- The lit back of a toy dog, with its tail. It must glow evenly from LEDs below, tail included.
- Datum: the hip spigot's axis on the mid-plane; x rearward, z up.
- The body's two halves clamp together across the mid-plane, leaving a 1.4 mm gap between their posts. A Ø3.6 spigot crosses the gap at the datum and a Ø1.8 pin at x -20.5, z 4.5.
- The body's shell is 1.3 thick. Its opening runs from x -22.5 to the rump, with the side edge near z 13.5, dipping to about 6.6 near x -16.5 and falling to about 8 at the rump.
- A 1 mm lamp board has to be carried with its top at z 4.2. It has a slot of 10.4 x 1.5 at x 1, and LEDs at x -6.8 and 8.9.
- A child may pull the tail's tip with 50 N in any direction.
- 200,000 needed each year.

Light and pull both act on the tail, so cover and tail are one moulding in light-diffusing ABS, with slides for the tail. The shell is 1.3 mm thick. Blades of 1.2 mm run down into the gap and end in eyes round the spigot and the pin, so the closing body traps the cover. The eyes' bores lie across the draw, and need slides too. The rear blade passes through the lamp board's slot and widens above it into the board's seat.

The tail is 7 mm thick with a 3.2 mm bore, which brings the rear LED's light up into it. A 50 N pull about 18 mm above the root gives 50 x 18 / 30 mm³ = 30 MPa, close enough to the limit of ABS to need a test. To spread it, the root has a 2 mm fillet, the wall there is 2.4 mm, and two keels tie it to the rear blade. A lip reaches almost 2 mm under the body's edge and stops the cover from lifting.

The model, in build123d:

```python
"""Back cover. The nose points to -x and the left side is -y; the brief's datum lies at x 24, y 0, z 27."""

import math
from collections import namedtuple
from functools import cache
from build123d import *

Mass = namedtuple("Mass", "at size full tilt bend taper blend", defaults=((2, 2), 0, 0, (0, 0), 1))
Form = namedtuple("Form", "y spine stations masses")
TRUNK = Form(0, ((-17, 23), (29, 25)), (81, 45), (
    Mass((16.5, 26), (18.5, 16.5, 25.5), (2.4, 2.7), 84, 0, (0.05, 0.05)),  # back and rump
    Mass((10, 16), (9, 15, 29.5), (3.3, 4), 90, blend=6),  # belly
    Mass((-14, 23.5), (15.5, 17, 16.5), (2.3, 3.3), 20, 0, (0.15, -0.15), 7),  # chest
    Mass((-26.9, 23.6), (3.2, 6.4, 3.7), (2.5, 2.3), blend=2),  # bulge at the front of the chest
    Mass((-6, 24.5), (14.5, 23, 14), blend=3),  # shoulder
    Mass((23.5, 26), (16.5, 27, 17), blend=4)))  # haunch
BACK_EDGE = ((1.5, 44.5), (1.5, 37, 3), (7.5, 32.6, 4.5), (11, 35, 4), (15.5, 40.4, 8), (28.5, 40.8, 14), (45, 33), (45, 47.5), (6, 47.5))
TAIL_GROOVE = ((34, 56), (40, 54.6, 1.5), (39.8, 48.5, 1), (44, 46))
WALL = 1.3
DRAFT = 1
RIB_DRAFT = 0.6
RIB_T = 1.1
SEAM = 0.15
FIT = 0.1
GROOVE_W = 0.8
GROOVE_DEEP = 0.4
TAIL_CENTRE, TAIL_BEND_R, TAIL_D, TAIL_SWEEP, TAIL_ROOT_R = (18.5, 55.8), 21, 7, (-50, 11), 2
BACK_PULL = 14
TAIL_CORE_FROM, TAIL_CORE_D, TAIL_CORE_L = (34.4, 37), 3.2, 24
LIP_X, LIP_HALF, LIP_LAP, LIP_DEEP, TAIL_KEEL_Y, TAIL_KEEL_FROM, TAIL_KEEL_L = 28, 11.5, 2, 2.4, 2.9, 10.5, 12
BODY_SCREWS = HEAD_SCREW, SHOULDER_SCREW, HIP_SCREW = (-26.3, 59), (-4, 24.5), (24, 27)
WITHERS_PIN = (3.5, 31.5)
BOSS_D = 3.6
PIN_D = 1.8
LUG_T = 1.2
EYE_RING, TAIL_EYE_RING, LUG_WEB_FROM, LUG_WEB_T, LUG_WEB_W = 1.3, 2.1, 1.7, 1.1, 12
BOARD_T = 1
LAMP_Y = 5.4
BACK_LAMP_Z = 30.2
BACK_LAMP_SEAT = 1.3


def level(form, depth, x, y, z):
    """Above 0 outside, and below 0 inside the form with all its masses made smaller by depth; y counts from the form's plane."""
    out = math.inf
    for m in form.masses:
        dx, dz, tilt = x - m.at[0], z - m.at[1], math.radians(m.tilt)
        along = dz * math.cos(tilt) + dx * math.sin(tilt)
        across = dx * math.cos(tilt) - dz * math.sin(tilt) - m.bend * (along / m.size[2]) ** 2
        wide, thick = (size * (1 + taper * math.tanh(along / m.size[2])) - depth for size, taper in zip(m.size, m.taper))
        n, e = m.full
        ratio = ((abs(across / wide) ** n + abs(y / thick) ** n) ** (e / n) + abs(along / (m.size[2] - depth)) ** e) ** (1 / e)
        own = math.hypot(dx, y, dz) * (1 - 1 / ratio)
        out = min(out, own) - max(m.blend - abs(out - own), 0) ** 3 / (6 * m.blend ** 2)
    return out - y * math.tan(math.radians(DRAFT))


def station(form, depth, u, v):
    """The point of the form's surface at u along it and v round it, both from -1 to 1; the border lies a little past the form's plane."""
    tail, head = (Vector(x, 0, z) for x, z in form.spine)
    along, start = (head - tail).normalized(), tail + (head - tail) * ((1 + u) / 2)
    u, v = u * math.sqrt(1 - v * v / 3), v * math.sqrt(1 - u * u / 3)
    turn, way = math.radians(100) * math.hypot(u, v), math.atan2(v, u)
    ray = (along * math.cos(way) + along.cross(Vector(0, 1, 0)) * math.sin(way)) * math.sin(turn) - Vector(0, math.cos(turn), 0)
    (x, y, z), (i, j, k), near, far = start, ray, 0, 32
    while far - near > 0.0001:
        r = (near + far) / 2
        near, far = (r, far) if level(form, depth, x + r * i, y + r * j, z + r * k) < 0 else (near, r)
    return x + r * i, form.y + y + r * j, z + r * k


@cache
def skin(form, depth=0):
    """The form's left half as a solid, with its surface so deep under the outside."""
    rows, columns = ([2 * k / (count - 1) - 1 for k in range(count)] for count in form.stations)
    sections = [Edge.make_spline([station(form, depth, u, v) for v in columns], parameters=columns) for u in rows]
    surface = Shell.make_loft([Wire([s]) for s in sections]).face()
    blank = Solid.make_box(200, 50, 200, Plane((-100, form.y - 50, -50)))
    return min(blank.split(surface, keep=Keep.ALL), key=lambda s: s.volume)


@cache
def outline(corners, grow=0):
    """A closed sketch through the corners; a third number rounds its corner."""
    with BuildSketch() as sketch:
        with BuildLine():
            FilletPolyline([c[:2] for c in corners], radius=[sum(c[2:]) for c in corners], close=True)
        make_face()
        if grow:
            offset(amount=grow, kind=Kind.INTERSECTION)
    face = sketch.face()
    return face if face.normal_at().Z > 0 else -face


def stroke(corners, width):
    """A line of that width through the corners, with round ends."""
    with BuildSketch() as sketch:
        if len(corners) == 2:
            middle = (Vector(corners[0]) + corners[1]) / 2
            SlotCenterPoint(middle, corners[1], width)
        else:
            with BuildLine() as line:
                FilletPolyline([c[:2] for c in corners], radius=[c[2] for c in corners[1:-1]])
            SlotArc(line.wire(), width)
    return sketch.face()


def across(sketch, y0=1, y1=-40):
    """A sketch in side view, extruded from y0 to y1."""
    return Solid.extrude(Plane.XZ.offset(-y0) * sketch, (0, y1 - y0, 0))


def brick(x, y, z):
    """A box between two values on each axis."""
    return Solid.make_box(*(abs(b - a) for a, b in (x, y, z)), Plane((min(x), min(y), min(z))))


def rod(start, way, d, length, draft=0):
    """A round pin that is d across at its start, and narrows from there by the draft."""
    plane = Plane(start, z_dir=way)
    return Solid.make_cone(d / 2, d / 2 - length * math.tan(math.radians(draft)), length, plane) if draft else Solid.make_cylinder(d / 2, length, plane)


def post(at, d, y0, y1, draft=0):
    """A round pin across the body at (x, z)."""
    return rod((at[0], y0, at[1]), (0, y1 - y0, 0), d, abs(y1 - y0), draft)


def rib(plane, width, thick, height):
    """A rib with draft, whose free edge is centred on the plane's origin; it runs along the plane's normal to its root."""
    with BuildPart() as part:
        with BuildSketch(plane):
            Rectangle(width, thick)
        extrude(amount=height, taper=-RIB_DRAFT)
    return part.solid()


def leaning(at, angle):
    """The plane through (x, z) or (x, y, z) whose normal leans from z toward x."""
    x, *_, z = at
    return Plane((x, 0, z), x_dir=Vector(1, 0, 0).rotate(Axis.Y, angle), z_dir=Vector(0, 0, 1).rotate(Axis.Y, angle))


def lug(at, bore, ring, pull, form, web=True):
    """Half of an eye in the seam, on a blade that runs along the core's pull into a cover; a cross web takes side loads."""
    r, plane = bore / 2 + ring, leaning(at, pull)
    with BuildPart() as part:
        add(rib(plane, 2 * r, LUG_T, 22))
        if web:
            add(rib(plane.offset(bore / 2 + LUG_WEB_FROM), LUG_WEB_T, LUG_WEB_W, 20))
        add(post(at, 2 * r, LUG_T / 2, -LUG_T / 2))
        add(post(at, bore, 1, -1), mode=Mode.SUBTRACT)
        add(skin(form, WALL / 2), mode=Mode.INTERSECT)
    return part.part


def tail(d):
    """The left half of the tail: an arc of round section with a ball end."""
    bend = Axis((TAIL_CENTRE[0], 0, TAIL_CENTRE[1]), (0, -1, 0))
    root, tip = (leaning(bend.position + Vector(TAIL_BEND_R, 0, 0).rotate(Axis.Y, -angle), -angle) for angle in TAIL_SWEEP)
    with BuildPart() as part:
        for plane, axis, arc in ((root, bend, TAIL_SWEEP[1] - TAIL_SWEEP[0]), (tip, Axis(tip.origin, -tip.x_dir), 90)):
            with BuildSketch(plane):
                Circle(d / 2)
                split(bisect_by=Plane.XZ)
            revolve(axis=axis, revolution_arc=arc)
    return part.solid()


def back_lip():
    """The left half of the thicker wall round the tail, and of its lip, which lies under the body's edge."""
    with BuildPart() as part:
        add(skin(TRUNK, WALL + FIT) & across(outline(BACK_EDGE, LIP_LAP)))
        add(skin(TRUNK, WALL / 2) & across(outline(BACK_EDGE, -SEAM)))
        add(skin(TRUNK, LIP_DEEP), mode=Mode.SUBTRACT)
        add(brick((LIP_X, 45), (-LIP_HALF, 0), (0, 50)), mode=Mode.INTERSECT)
    return part.solid()


hip, eye, seat_z = leaning(HIP_SCREW, BACK_PULL), BOSS_D / 2 + FIT + TAIL_EYE_RING, BACK_LAMP_Z + BOARD_T
with BuildPart() as ribs:
    add(rib(hip.offset(2), 2 * (eye + BACK_LAMP_SEAT), LUG_T, 20))  # the blade widens into the lamp board's seat
    add(rib(hip.offset(2), LUG_WEB_T, 2 * LAMP_Y, 20))
    split(bisect_by=Plane.XY.offset(seat_z))
    stay = hip.offset(TAIL_KEEL_FROM)
    add(rib(stay * Pos(eye + BACK_LAMP_SEAT - RIB_T / 2, 0), RIB_T, 2 * TAIL_KEEL_Y + RIB_T, 12))
    add(rib(stay * Pos(eye + BACK_LAMP_SEAT + TAIL_KEEL_L / 2 - RIB_T / 2, -TAIL_KEEL_Y), TAIL_KEEL_L, RIB_T, 12))
    add(across(outline(BACK_EDGE, -SEAM - FIT)) + skin(TRUNK, WALL + 2 * FIT), mode=Mode.INTERSECT)
    add(skin(TRUNK, WALL / 2), mode=Mode.INTERSECT)
with BuildPart() as part:
    add(skin(TRUNK))
    add(across(outline(BACK_EDGE, -SEAM)), mode=Mode.INTERSECT)
    add(tail(TAIL_D))
    fillet(part.edges(Select.NEW).sort_by(Axis.Z)[-1], TAIL_ROOT_R)
    add(across(stroke(TAIL_GROOVE, GROOVE_W)) - tail(TAIL_D - 2 * GROOVE_DEEP), mode=Mode.SUBTRACT)
    add(skin(TRUNK, WALL), mode=Mode.SUBTRACT)
    add(back_lip())
    add(ribs.part)
    core = leaning(TAIL_CORE_FROM, BACK_PULL)
    add(rod(core.origin, core.z_dir, TAIL_CORE_D, TAIL_CORE_L, DRAFT), mode=Mode.SUBTRACT)
    add([lug(WITHERS_PIN, PIN_D + 2 * FIT, EYE_RING, BACK_PULL, TRUNK), lug(HIP_SCREW, BOSS_D + 2 * FIT, TAIL_EYE_RING, BACK_PULL, TRUNK, web=False)])
    mirror(about=Plane.XZ)

result = part.part
```
